- Lines a DN150 butterfly valve for heating and chilled water. It seals the shut disc, the stem and both pipe flanges; there are no other gaskets.
- Body, from the centre of the bore: a tongue 44 mm wide and 170 mm inside, with a recess of 193 mm diameter on each side of it. The iron is 56 mm wide, and the flanges are bolted up to that width.
- Disc: spherical edge of 77.9 mm radius, making a quarter turn about the upright stem. Its flat hub ends, 36 mm across, lie 75.2 mm above and below centre.
- Stem: 22 mm diameter above the disc, 18 mm below.
- Water at 16 bar, -10 to 110 °C; shell test at 24 bar.
- A fitter must be able to renew it on site with hand tools.
- 3,000 a year.

A fitter has to change this seal, so it is a loose ring that folds into the body and springs out over the tongue. Rubber bonded to the body could not be renewed on site. EPDM stands water at 110 °C. It is compression moulded, with slides for the channel and the stem holes.

- **Disc edge:** the bore's radius is 77 mm, 0.9 mm less than the disc's, which presses the 8 mm of rubber by 11 %. Beyond 9 mm from the middle the bore opens by 1.5 mm, so most of the edge runs free once the disc has opened.
- **Hubs:** flats 74 mm from centre are pressed 1.2 mm. The rubber there is 11 mm thick, so this too is 11 %.
- **Stem:** holes of 20.2 and 16.2 mm grip it by about 0.9 mm a side.
- **Flanges:** the ring is 59 mm wide when free. Each 7.5 mm lip is squeezed into 6 mm, or 20 %. The faces fall away towards both edges, which gives the squeezed rubber room.

CAD program (build123d, mm):

```python
"""Seat."""

from build123d import *

X, Y, Z = Vector(1, 0, 0), Vector(0, 1, 0), Vector(0, 0, 1)
SEAT_W = 59
SEAT_R = 96.5
BORE_R = 77
TONGUE_R, TONGUE_W = 85, 44  # the seat wraps round this tongue
SEAT_FLAT = 74
SQUEEZE = 0.9
STEM_D = 22
PIVOT_D = 18


def outline(*points):
    """A face through (u, v) points; a third number rounds that corner."""
    with BuildSketch() as sketch:
        turning = sum(a[0] * b[1] - b[0] * a[1] for a, b in zip(points, points[1:] + points[:1]))
        Polygon(*[p[:2] for p in points][::1 if turning > 0 else -1], align=None)
        for u, v, r in (p for p in points if len(p) == 3):
            fillet(sketch.vertices().sort_by_distance((u, v, 0))[0], r)
    return sketch.sketch


def turn(profile, axis=Axis.Z, mode=Mode.ADD):
    """Revolves (radius, height) points about the axis."""
    across = Y if axis.direction == X else X
    with BuildSketch(Plane(axis.position, across, across.cross(axis.direction))) as section:
        add(outline(*profile))
    return revolve(section.sketch, axis, mode=mode)


def drill(places, way, d, depth, mode=Mode.SUBTRACT):
    with Locations(*[Plane(p, z_dir=way) for p in places]):
        Cylinder(d / 2, depth, align=(Align.CENTER, Align.CENTER, Align.MIN), mode=mode)


face, tongue = SEAT_W / 2, TONGUE_W / 2  # the crowned faces leave the squeezed rubber room at both edges
half = [(BORE_R, 9), (BORE_R + 1.5, 14), (BORE_R + 1.5, face - 6), (BORE_R + 2, face - 1, 2), (TONGUE_R, face, 6), (SEAT_R - 7, face, 6),
        (SEAT_R, face - 3.5), (SEAT_R, tongue), (TONGUE_R, tongue)]
with BuildPart() as seat:
    turn(half + [(r, -y, *round_) for r, y, *round_ in half[::-1]], Axis.Y)
    for way, stem in ((Z, STEM_D), (-Z, PIVOT_D)):
        turn([(0, SEAT_FLAT), (22, SEAT_FLAT), (24, SEAT_FLAT + 6), (0, SEAT_FLAT + 6)], Axis((0, 0, 0), way))
        drill([(0, 0, 0)], way, stem - 2 * SQUEEZE, SEAT_R)

result = seat.part
```
